Lower pivot for the swinging thumb of a prosthetic hand. One end stays fast in an aluminium post, in a reamed 4.00 mm hole 3.7 mm deep. The other turns through 95° in a greased phosphor bronze bush with a 4.00 mm bore, which starts 0.1 mm from the post's face and ends 4.3 mm from it.

The thumb's worm wheel is directly above, so a sideways push on the thumb loads the pivot with about 1,400 N across its axis. There is no room for a head or collar between post and bush. Sweat can creep in. We need 200 a year.

The side load acts about 2.2 mm out from the post, in the middle of the bush. That bends a 4 mm pin to 1,400 x 2.2 / 6.1 = 500 MPa. Ordinary soft stainless would stay bent, so I use 420, turned, hardened and ground.

With no space for a collar, the two fits do everything. The fixed half is 4.02 mm for a press fit, 7 mm long, so it stops short of the floor of a hole 7.2 mm deep. The running half is 3.97 mm, 4.3 mm long, and reaches the bush's far end. A short taper joins them at the post's face.

The side load sets the length of the fixed half. In the 3.7 mm hole it could be only 3.5 mm long. Just 3 mm of that would grip at full diameter, and the load would act 3.8 mm from the middle of that grip. The aluminium would see up to 1,400 / (4 x 3) + 6 x 1,400 x 3.8 / (4 x 3²) = 1,000 MPa, and even 7075-T6 yields at about 500, so the pin would work loose. At 7 mm long, 6.5 mm grips, and the peak is 1,400 / (4 x 6.5) + 6 x 1,400 x 5.55 / (4 x 6.5²) = 330 MPa. I'm asking the post's designer to ream the hole 7.2 mm deep instead of 3.7 mm, as the pin can't seat without it.

Both ends are tapered over 0.4 mm. One starts the pin squarely in the aluminium, and the other finds the bush at assembly.

The part in build123d (millimetres):

```python
"""Spigot. z = 0 is the post's face, and z points down, out of the post and into the bush."""

from build123d import *

RUN = 0.03
GROUND_PRESS = 0.02
PIVOT_D = 4
PIVOT_DEPTH = 7  # for the side load; the post's hole has to be 7.2 deep
SWING_FLANGE = 0.8
SWING_BUSH_LENGTH = 3.5


def outline(corners, plane=Plane.XY):
    """A face through corners (u, v) or (u, v, radius)."""
    turn = sum(a[0] * b[1] - a[1] * b[0] for a, b in zip(corners, [*corners[1:], corners[0]]))
    with BuildSketch() as sketch:
        Polygon(*[c[:2] for c in (corners if turn > 0 else corners[::-1])], align=None)
        for u, v, radius in (c for c in corners if len(c) == 3):
            fillet(sketch.vertices().sort_by_distance((u, v, 0))[0], radius)
    return plane * sketch.face()


def turned(profile, mode=Mode.ADD):
    """Revolves corners (diameter, z) about z."""
    revolve(outline([(d / 2, z) for d, z in profile], Plane.XZ), Axis.Z, mode=mode)


def pivot_profile(pressed, running):
    return [(0, -pressed), (PIVOT_D - 0.4, -pressed), (PIVOT_D + GROUND_PRESS, 0.4 - pressed), (PIVOT_D + GROUND_PRESS, -0.1), (PIVOT_D - RUN, 0), (PIVOT_D - RUN, running - 0.4), (PIVOT_D - 0.6, running), (0, running)]


SPIGOT = pivot_profile(PIVOT_DEPTH, SWING_FLANGE + SWING_BUSH_LENGTH)

with BuildPart() as spigot:
    turned(SPIGOT)

result = spigot.part
```
